Round the heaters of a vacuum evaporation cell goes a liner, the first of three layers that turn their radiation back inward. It encloses boron nitride plates 48.5 mm across, which carry live wires out to radius 23.3 mm, and is itself enclosed by a foil shield of 49.9 mm bore and then the outer sleeve. Along the axis, with the base plate's front face as zero, the rear face of a tantalum front ring stands at 215 mm. Base and ring are tied together by the outer sleeve, and the liner may run some 400 K hotter than that sleeve. The nozzle inside reaches 1000 °C at 1e-10 mbar. One person lifts the whole cell, which may weigh 4.5 kg, so weight counts. We build 40 cells a year, each with one liner.

A radiation shield needs a bright surface, not thickness. I make the liner from 0.3 mm tantalum sheet, laser-cut, rolled and seam welded, which needs no forming tool at 40 a year. Tantalum stands the heat in vacuum and can be welded to the tantalum front ring.

The bore of 48.8 mm clears the heater plates by 0.15 mm a side, and the 49.4 mm outside leaves 0.25 mm to the foil. The liner weighs about 165 g. A 0.5 mm wall on the same bore would weigh about 275 g and leave only 0.05 mm to the foil.

It is 214 mm long and fixed at the front ring alone, so 1 mm stays free at the base. Running 400 K hotter than the outer sleeve, it grows about 0.6 mm more (214 mm × 6.5e-6 × 400). Held at both ends, it would have no room for that growth.

CAD program (CadQuery, mm):

```python
"""Inner sleeve, the liner. Its rear end is z = 0, 1 mm in front of the base plate's front face.

BASE_Z and RIM_Z are heights from the sealing plane of the cell's mounting flange.
"""

import cadquery as cq

BASE_Z = 65
RIM_Z = 290
LINER_D = 49.4
LINER_T = 0.3
LINER_SLACK = 1  # at the rear: liner and foil run hotter than the outer sleeve and grow 0.6 more
BASE_T = 6
FRONT_T = 4
CAGE_Z = BASE_Z + BASE_T
LINER_Z = CAGE_Z + LINER_SLACK
LINER_L = RIM_Z - FRONT_T - LINER_Z
bore = LINER_D - 2 * LINER_T

result = cq.Workplane("XY").circle(LINER_D / 2).circle(bore / 2).extrude(LINER_L)
```
